In a servo motor the front ball bearing must be locked in its bracket, so that the shaft cannot shift under 196 N of thrust. The bearing's outer ring is 62 mm outside and 51.7 mm inside, and its rear face, the datum, stands 0.2 mm proud of the bracket. M5 screws come through the bracket from the front at radius 35.2, at 90°, 210° and 330°. Behind the datum, live end turns start at 7.6 mm and need 2 mm of air, and plastic pegs come within radius 40.6. A 36 mm shaft collar turns inside. The place is dry but reaches about 120 °C. The works needs 6,000 a year.

A flat ring does all of this, so it is blanked from 5 mm S355 plate, then drilled, tapped and zinc-plated. The screws arrive from the front and there is no room for nuts behind, so the ring itself carries the three M5 threads. Five millimetres gives them one diameter of engagement and stays inside the 5.6 mm that the end turns allow.

The bore of 54 mm covers the outer ring over a width of 4 mm and keeps off the bearing's seal. It also passes the 36 mm collar with 9 mm all round. The outside of 80 mm leaves 2.3 mm of metal beyond the threads and 0.6 mm to the pegs. Because the bearing stands 0.2 mm proud, the ring presses on it before it can touch the bracket.

The part in build123d (millimetres):

```python
"""Retainer."""

import math
from build123d import *

def polar(radius, angle):
    return radius * math.cos(math.radians(angle)), radius * math.sin(math.radians(angle))


def circle_of(radius, count, start=0):
    return [polar(radius, start + k * 360 / count) for k in range(count)]


RETAINER_SCREWS = circle_of(35.2, 3, 90)
RETAINER_OD, RETAINER_ID, RETAINER_T = 80, 54, 5


def ring_section(outer, inner):
    with BuildSketch() as sketch:
        Circle(outer / 2)
        Circle(inner / 2, mode=Mode.SUBTRACT)
    return sketch.sketch


with BuildPart() as part:
    extrude(ring_section(RETAINER_OD, RETAINER_ID), RETAINER_T)
    with Locations(RETAINER_SCREWS):
        Hole(5 / 2)

result = part.part
```
